- Carries a plastic cable duct across the front of a 19-inch rack. Datum: middle of the face that bears on the posts.
- Rack: panel 482.6 x 43.65 mm; up to three M6 or 10-32 screws a side, 465.1 mm across, 15.875 mm apart; 450 mm clear between the posts, 15 mm of room behind.
- Duct: its flat back, 440 x 39.5 mm, lies centred on the front. Cords pass through two ovals, 120 x 26 mm, centred 107.5 mm left and right.
- Six 2.5 mm rivets hold the duct, tails rolled over at the rear: at 202 mm left and right on the middle line, and at 36 mm left and right, 9 mm above and below it.
- Loads: 50 N down, 50 mm in front; 100 N pushed rearward at mid-length, bending it under 3 mm.
- Mass under 250 g. Dry rooms, black.
- 30,000 a year.

The rearward push settles the shape. A flat steel plate using the whole 250 g would be about 2.2 mm thick and would bend more than 25 mm under 100 N over the 465 mm between screws. I fold 1.2 mm S235 into a channel instead: with flanges 10.5 mm deep it bends about 2.2 mm, the flat ears apart, and weighs about 210 g.

The flanges are 438 mm long, which clears the posts by 6 mm at each end, and stand 9.3 mm behind the ears. Their free corners are rounded to 0.8 mm for the hand.

At 30,000 a year it is stamped in a progressive die, then powder coated. The inside bend radius is 1 mm, close to the sheet's thickness. Each flange end is slit from its ear without a notch, so tearing there must be checked at try-out. Ear slots of 9.5 x 7 mm take either screw with play. The rivet holes are 2.8 mm, so that a coated hole still passes the rivet.

The model, in OpenSCAD:

```openscad
// Panel. Origin: the middle of the face that bears on the rack's posts.

$fn = 96;

PANEL_L = 482.6;
PANEL_H = 43.65;
SHEET = 1.2;
RACK_PITCH_Y = 465.1;
RACK_PITCH_Z = 15.875;
EAR_SLOT_L = 9.5; // for M6 or 10-32 rack screws
EAR_SLOT_W = 7;
EAR_R = 3;
EAR_SLOTS = 3;
FLANGE_L = 438; // the flanges are lanced from the ears, and pass between posts 450 apart
FLANGE_D = 10.5;
BEND_R = 1;
FLANGE_R = 0.8; // the flanges' free corners, so that neither punch nor hand meets a point
OVALS = 2;
OVAL_PITCH = 215;
OVAL_L = 120;
OVAL_W = 26;
END_PITCH = 404; // a rivet at each end
WEB_PITCH_Y = 72; // four rivets between the ovals hold the floor beside both walls
WEB_PITCH_Z = 18;
RIVET_HOLE = 2.8;
END_RIVETS = [for (y = [-1, 1]) [y * END_PITCH / 2, 0]];
WEB_RIVETS = [for (y = [-1, 1], z = [-1, 1]) [y * WEB_PITCH_Y / 2, z * WEB_PITCH_Z / 2]];
eps = 0.01;

// Sketches of length and height, extruded to the front
module front(depth) {
    rotate([90, 0, -90]) linear_extrude(depth) children();
}

module slot(l, w) {
    hull()
        for (x = [-1, 1])
            translate([x * (l - w) / 2, 0]) circle(d = w);
}

// The cable ovals and rivet holes that panel and duct share.
module floor_openings() {
    for (i = [0 : OVALS - 1])
        translate([(i - (OVALS - 1) / 2) * OVAL_PITCH, 0]) slot(OVAL_L, OVAL_W);
    for (p = concat(END_RIVETS, WEB_RIVETS))
        translate(p) circle(d = RIVET_HOLE);
}

module ears() {
    front(SHEET)
        difference() {
            offset(r = EAR_R) offset(delta = -EAR_R)
                square([PANEL_L, PANEL_H], center = true);
            square([FLANGE_L, PANEL_H + 2 * eps], center = true);
            for (y = [-1, 1], i = [0 : EAR_SLOTS - 1])
                translate([y * RACK_PITCH_Y / 2, (i - (EAR_SLOTS - 1) / 2) * RACK_PITCH_Z])
                    slot(EAR_SLOT_L, EAR_SLOT_W);
        }
}

// A section of depth d and height h, rounded at the floor
module bent_section(d, h, r) {
    hull() {
        for (z = [-1, 1])
            translate([r, z * (h / 2 - r)]) circle(r);
        translate([r, -h / 2]) square([d - r, h]);
    }
}

// The channel between the ears, its flanges turned to the rear
module channel() {
    intersection() {
        rotate([90, 0, 0])
            linear_extrude(FLANGE_L + 2, center = true)
                difference() {
                    translate([-SHEET, 0])
                        bent_section(FLANGE_D, PANEL_H, BEND_R + SHEET);
                    bent_section(FLANGE_D - SHEET + eps, PANEL_H - 2 * SHEET, BEND_R);
                }
        linear_extrude(PANEL_H + 2, center = true) {
            hull() {
                translate([-SHEET - eps, -FLANGE_L / 2]) square([SHEET, FLANGE_L]);
                for (y = [-1, 1])
                    translate([FLANGE_D - SHEET - FLANGE_R, y * (FLANGE_L / 2 - FLANGE_R)])
                        circle(FLANGE_R);
            }
            // the floor runs a little into the ears
            translate([-SHEET - eps, -FLANGE_L / 2 - eps])
                square([SHEET + eps, FLANGE_L + 2 * eps]);
        }
    }
}

module panel() {
    difference() {
        union() {
            ears();
            channel();
        }
        translate([eps, 0, 0]) front(SHEET + 2 * eps) floor_openings();
    }
}

panel();
```
